Design the part that holds the duct round a ship-type propeller on an underwater vehicle. The motor housing offers a spigot 130 mm across and a flat ring behind it, out to 88 mm radius, with three M8 threads on a 78 mm radius at 60, 180 and 300°. The duct is plastic. Its end face lies 12 mm in front of that ring and runs from 203 to 226 mm radius, with three M8 threads at 214 mm, at 0, 120 and 240°. Water leaves the propeller through the space between, so block as little as possible. The duct pulls along the axis with an estimated 1 kN, either way as the propeller reverses. It is immersed in sea water and must centre the duct, whose throat clears the propeller's tips by 3 mm. Fourteen a year.

Both faces are flat and parallel, 12 mm apart, so one flat plate of that thickness joins them: 6061-T6, cut by laser and painted over a conversion coat.

A ring 176 mm across has a 130.4 mm bore, which centres it on the spigot with 0.4 mm of play. The duct's M8 screws have 1 mm of play in their 9 mm holes, so the duct can sit 0.2 + 0.5 = 0.7 mm off centre, which leaves 2.3 mm at the propeller's tips. Three arms reach 225 mm, just inside the duct's outside. They widen evenly from 22 mm at their ends to 44 mm at the ring, with 10 mm radii in the corners, and lie over the inner screws. The duct is round, and is fitted turned by 60° to meet them.

Each arm takes a third of the pull over 214 - 88 = 126 mm. If it were 22 mm wide throughout, it would bear 333 × 126 / (22 × 12² / 6) = 80 MPa, about a third of yield. But the pull reverses, and then yield is not the limit: smooth 6061-T6 endures about ±97 MPa in air, and less in sea water. Hard anodising could halve that, so it is left out. Such narrow arms, meeting the ring in sharp corners, might crack there in service at ±80 MPa.

The 44 mm at the ring bring the stress there down to 333 × 126 / (44 × 12² / 6) = 40 MPa, and the radii take away the sharp corners. The price is some water: the arms are 34.7 mm wide on average and cover 3 × 34.7 × 115 mm, some 11% of the ring of water between hub and duct, where narrow ones would cover 7%.

Arms between the inner screws would be hard on the ring as well. When the duct pulls away from the housing, only those screws hold the ring, and they would lie 60° to each side of an arm. The line through two of them passes 78 × cos 60° = 39 mm from the axis, so at each screw the ring would bear up to 333 × (214 - 39) / (2 × sin 60°) = 33,700 N mm. The hole would leave 22.8 - 9 = 13.8 mm of its width there: 33,700 / (13.8 × 12² / 6) = 102 MPa.

So the arms lie over the inner screws. Even if only the arm's own 44 mm count, less the hole, the plate bears 333 × 136 / (35 × 12² / 6) = 54 MPa at the screw, and only when the duct pulls away.

The part in build123d (millimetres):

```python
"""Spider."""

from math import atan2, cos, degrees, hypot, radians, sin, tan
from build123d import *

UP = (0, 0, 1)
PZ = UP
CLEAR = {3: 3.4, 6: 6.6, 8: 9, 10: 11, 12: 13.5, 16: 17.5, 20: 22}


def polar(r, angle):
    return r * cos(radians(angle)), r * sin(radians(angle))


def ring_of(r, count, first=0):
    return [polar(r, first + 360 * k / count) for k in range(count)]


SPIDER_T, SPIDER_IN, SPIDER_OUT = 12, ring_of(78, 3, 60), ring_of(214, 3, 60)  # the arms lie over the inner screws


def outline(*corners):
    """A face through corners (x, y), or (x, y, radius) where one is rounded."""
    edges, ends = [], []
    for before, corner, after in zip(corners[-1:] + corners[:-1], corners, corners[1:] + corners[:1]):
        point = Vector(*corner[:2])
        a, b = (Vector(*before[:2]) - point).normalized(), (Vector(*after[:2]) - point).normalized()
        r, half = corner[2] if len(corner) > 2 else 0, radians(a.get_angle(b)) / 2
        ends.append((point + a * (r / tan(half)), point + (a + b).normalized() * (r / sin(half) - r), point + b * (r / tan(half))) if r else (point,))
    for this, following in zip(ends, ends[1:] + ends[:1]):
        edges += [Edge.make_three_point_arc(*this)] if len(this) == 3 else []
        edges += [Edge.make_line(this[-1], following[0])] if (this[-1] - following[0]).length > 1e-4 else []
    return Face(Wire(edges))


def spider_arm(reach):
    """Widens evenly from 22 mm at its end to 44 mm at the ring, and runs on to the axis."""
    return outline((0, -29), (reach, -11, 8), (reach, 11, 8), (0, 29))


def disc(d, x=0, y=0):
    return Face(Wire.make_circle(d / 2, Plane((x, y, 0))))


def prism(sketches, low, high, plane=Plane.XY, mode=Mode.ADD):
    """Extrudes sketches that are drawn on a plane, from low to high along its normal."""
    sketches = sketches if isinstance(sketches, list) else [sketches]
    extrude([plane.offset(low) * s for s in sketches], amount=high - low, dir=plane.z_dir, mode=mode)


def holes(d, depth, way, points):
    with Locations(*[Plane(origin=p, z_dir=way) for p in points]):
        Cylinder(d / 2, depth, align=(Align.CENTER, Align.CENTER, Align.MIN), mode=Mode.SUBTRACT)


def level(points, z=0):
    return [(p[0], p[1], z) for p in points]


def through(d, points):
    """Holes through a flat piece."""
    holes(d, 1000, PZ, level(points, -500))


with BuildPart() as part:
    # The disc is turned too, so that the seam in its edge lies inside an arm
    prism([Rot(0, 0, 60) * disc(176)] + [Rot(0, 0, degrees(atan2(y, x))) * spider_arm(hypot(x, y) + 11) for x, y in SPIDER_OUT], 0, SPIDER_T)
    fillet([edge for edge in part.edges().filter_by(Axis.Z) if edge.center().length < 100], 10)  # the corners between arms and ring
    through(130.4, [(0, 0)])
    through(CLEAR[8], SPIDER_IN + SPIDER_OUT)

result = part.part
```
